- One of a pair of upright ears on the head of a crane-hung glass lifter. They carry the hoist's bar and take the thrust of the tilt actuator.
- Datum: middle of the top face of a 70 mm square head tube that runs across the lifter. x points back, y up.
- Hoist bar, 22 mm diameter, at (-232, 94).
- Alternative hanging pin, 16 mm, at (-5, 84).
- Actuator pin, 16 mm, at (95, 117).
- The ears stand 62 mm apart, so pin holes must line up across both.
- Loads per ear: 1.3 kN upward at the bar, up to 6 kN upward at the actuator pin. The proof load can double both.
- Indoor use. 200 a year.

Three pins in one plane, loaded in that plane, call for a flat plate. I cut it by laser from 10 mm S355.

The actuator end is the hard one. About 38 mm inboard of its pin the neck is 51 mm deep, so 6 kN gives 228 N m and 228,000 / (10 x 51² / 6) = 53 MPa. The long nose to the bar is 60 mm deep at 125 mm from the bar and sees only 27 MPa. Concave edges of 300, 62 and 55 mm radius join the pin ends to the body without notches.

The foot sits on the tube's top, and a leg reaches 40 mm down its front face, so the weld holds on two faces.

Both 16 mm holes are cut 3 mm small, then drilled out and reamed with the other ear after welding, with 0.5 mm lead-ins. The bar is welded in and needs no fit, so its hole is simply cut at 22.4 mm.

CAD program (CadQuery, mm):

```python
"""Head ear. Origin on the middle of the head tube's top."""

import math
import cadquery as cq

LEAD_IN = 0.5  # chamfer of bores and pins
MEDIUM = 10
MAST_FRONT = 58
MAST_BACK = 136
MAST_TOP = 928
MAST_MID = (MAST_FRONT + MAST_BACK) / 2
HEAD = 70
HOOK_BAR, HOOK_AT, NOSE_R = 22, (-135, 1022), 20  # on this bar the rated pane hangs level, and within 3 degrees of upright; a longer nose would meet a concave pane
SHACKLE_AT = (92, 1012)  # a sling on this pin lets the lifter hang level, empty or loaded, for work without tilting
ACT_Y, ACT_Z = 192, 1045
ACT_PIN = 16


def belt(*circles):
    """Tangents laid anticlockwise round circles (x, y, radius); a negative radius is hollow, 0 a corner."""
    ways = []
    for (x0, y0, r0), (x1, y1, r1) in zip(circles, circles[1:] + circles[:1]):
        ways.append(math.atan2(y1 - y0, x1 - x0) - math.acos((r0 - r1) / math.hypot(x1 - x0, y1 - y0)))
    outline = cq.Workplane("XY")
    for k, (x, y, r) in enumerate(circles):
        sweep = (ways[k] - ways[k - 1]) % math.tau - (math.tau if r < 0 else 0)
        start, middle, end = [(x + r * math.cos(a), y + r * math.sin(a)) for a in (ways[k - 1], ways[k - 1] + sweep / 2, ways[k])]
        outline = outline.lineTo(*start) if k else outline.moveTo(*start)
        if r:
            outline = outline.threePointArc(middle, end)
    return outline.close()


act, shackle, nose = [(y - MAST_MID, z - MAST_TOP) for y, z in ((ACT_Y, ACT_Z), SHACKLE_AT, HOOK_AT)]
ear = belt(
    (HEAD / 2, 0, 0),
    (HEAD / 2 + 66, 33, -62),
    (*act, 19),
    (-50, 412, -300),
    (*nose, NOSE_R),
    (-107, -3, -55),
    (-HEAD / 2 - 16, -40, 0),
    (-HEAD / 2, -40, 0),
    (-HEAD / 2, 0, 0),
).extrude(MEDIUM)

# Through holes with a lead-in at both ends
ear = ear.pushPoints([act, shackle]).circle(ACT_PIN / 2).cutThruAll()
ear = ear.edges("%CIRCLE").edges(cq.selectors.RadiusNthSelector(0)).chamfer(LEAD_IN)

ear = ear.pushPoints([nose]).circle((HOOK_BAR + 0.4) / 2).cutThruAll()

result = ear
```
